A cable loop rolls round the pedestal of our robot as it turns. Please design the cover for the rear half; another shell covers the front. Heights are from the soles, radii from the base axis, front at 0°.

The cover stands on the foot at 36; a disc turns overhead at 398. The front shell has an inner radius of 216 and runs 2.5° past the seams at 90° and 270°. M6 threads wait just inside radius 214.5, at heights 60 and 120 on the 90° seam, 120 and 300 on the other. A box 130 wide, from 150 to 310 high, comes out centred on 90°. A 14 mm band ties both shells at 379. The loop leans lightly on a 1.5 mm glued liner, whose face must lie at radius 213. Coolant splashes it. 1,200 a year.

The liner sets the inner radius: 213 + 1.5 = 214.5 mm. A 1.5 mm sheet then ends at 216, exactly where the front shell begins, so the two lap without a joggle. The load is only a leaning conduit, and the band and screws hold the shape, so DC01 sheet is enough; it is laser cut flat, rolled and powder coated against coolant.

The shell spans 185°, 2.5° past each seam. With the front shell doing the same, the lap is 5°, about 19 mm, which leaves metal round the 6.6 mm holes for the M6 screws. It runs from 36 to 395 mm high and clears the turning disc by 3 mm. The box straddles the seam, so its opening is a notch in the edge, with 2 mm round the box. All cuts are made in the flat; rolling is the only forming step.

The model, in CadQuery:

```python
"""Rear cover shell."""

import math
import cadquery as cq

CLEAR = {3: 3.4, 4: 4.5, 5: 5.5, 6: 6.6, 8: 9, 10: 11, 20: 22}


def polar(r, angle):
    return (r * math.cos(math.radians(angle)), r * math.sin(math.radians(angle)))


def radial(angle, r, z):
    """A plane that faces away from the z axis; its second direction is up."""
    return cq.Plane((*polar(r, angle), z), (*polar(1, angle + 90), 0), (*polar(1, angle), 0))


FOOT_T = 36
BOX_ANGLES = (0, 90)
BOX_ASIDE = (28, 0)
BOX_Z = 230
BOX_W = 130
BOX_H = 160
BOX_GAP = 2
HOOD_T = 2
HOOD_R = 2.5
COVER_R, COVER_T, COVER_TOP, COVER_LAP, SEAMS = 214.5, 1.5, 395, 2.5, (90, 270)
SEAM_Z = [(60, 120), (120, 300)]
SEAM_FIX = [(a, z) for a, heights in zip(SEAMS, SEAM_Z) for z in heights]


def sector(r0, r1, a0, a1, low, high):
    mid = (a0 + a1) / 2
    return (
        cq.Workplane("XY", origin=(0, 0, low))
        .moveTo(*polar(r0, a0))
        .lineTo(*polar(r1, a0))
        .threePointArc(polar(r1, mid), polar(r1, a1))
        .lineTo(*polar(r0, a1))
        .threePointArc(polar(r0, mid), polar(r0, a0))
        .close()
        .extrude(high - low)
    )


def cover_windows(r):
    """The openings for the boxes in a shell of this radius: angles from and to, heights from and to."""
    return [(*(a + math.degrees(math.asin((aside + side * (BOX_W / 2 + BOX_GAP)) / r)) for side in (-1, 1)), BOX_Z - BOX_H / 2 - BOX_GAP, BOX_Z + BOX_H / 2 + hood + BOX_GAP)
            for a, aside, hood in zip(BOX_ANGLES, BOX_ASIDE, (HOOD_R + HOOD_T, 0))]


r = COVER_R
middle = 180

half = 90 + COVER_LAP
part = sector(r, r + COVER_T, middle - half, middle + half, FOOT_T, COVER_TOP)
for start, end, low, high in cover_windows(r):
    part = part.cut(sector(r - 2, r + 4, start, end, low, high))
for a, z in SEAM_FIX:
    part = part.cut(cq.Workplane(radial(a, r - 3, z)).circle(CLEAR[6] / 2).extrude(8))

result = part
```
